- Holds two ball bearings apart on a lever shaft and carries the magnet ring that reports the lever's angle.
- Datum: the face of the right-hand bearing's inner ring; lengths run to the left.
- The other inner ring begins at 78 mm. Both rings have shoulders 33.6 mm across.
- Shaft: 25 mm, ground, passes right through.
- Magnet ring: bore 33.06 mm, 10 mm wide, from 65 to 75 mm; bonded on.
- M8 screws in the shaft's ends clamp the whole stack.
- The ring's angular zero must not creep on the shaft as the lever reverses at up to 120 steps a minute. It must be possible to set that zero after assembly.
- Enclosed, dry, no lubrication. 200 a year.

Three sizes follow from the neighbours: 78 mm long, 33 mm outside for the magnet ring, and a 25.2 mm bore that slides over the ground shaft. The outside also stays within the bearings' 33.6 mm shoulders, so the spacer touches only the inner rings.

I turn it from C45 tube. The end faces matter most, because the clamped stack runs through them; their edges get 0.3 mm chamfers.

End clamping alone would hold the angle by friction, and could let it creep. One M5 set screw through the wall fixes the zero on the shaft. The clamped end faces grip the spacer too, so setting the zero means slackening one M8 end screw as well as the set screw. Each end screw is covered by the arm bolted on over it, so one arm must come off first. Turn the spacer, tighten the end screw, and last the set screw. It sits 29 mm from the right-hand face, 33 mm clear of the magnet ring, so a key reaches it without touching the ring or its reader.

The part in OpenSCAD (millimetres):

```openscad
// Middle spacer. Carries the encoder's ring; a set screw keeps its zero on the shaft.

$fn = 96;
eps = 0.01;

PLATE_Y = 44;
PLATE_T = 6;
PLATE_OUT = PLATE_Y + PLATE_T;
SHAFT_D = 25;
FLANGE_T = 6;
HOUSING_L = 17;
BEARING_Y = PLATE_OUT + FLANGE_T - HOUSING_L;
SPACER_D = 33;
ENCODER_SCREW_Y = 10;
ENCODER_SCREW_D = 5;


// The half section of a round piece with a bore, chamfered at its four corners.
module ring(bore, d, length, edge = 0.3) {
    ri = bore / 2;
    ro = d / 2;
    polygon([
        [ri + edge, 0], [ro - edge, 0],
        [ro, edge], [ro, length - edge],
        [ro - edge, length], [ri + edge, length],
        [ri, length - edge], [ri, edge]
    ]);
}

module make_spacer(length, bore = SHAFT_D + 0.2, d = SPACER_D) {
    rotate_extrude()
        ring(bore, d, length);
}


difference() {
    make_spacer(2 * BEARING_Y);

    // set screw, through one wall
    translate([0, 0, BEARING_Y - ENCODER_SCREW_Y])
        rotate([0, 90, 0])
            cylinder(d = ENCODER_SCREW_D, h = SPACER_D / 2 + eps);
}
```
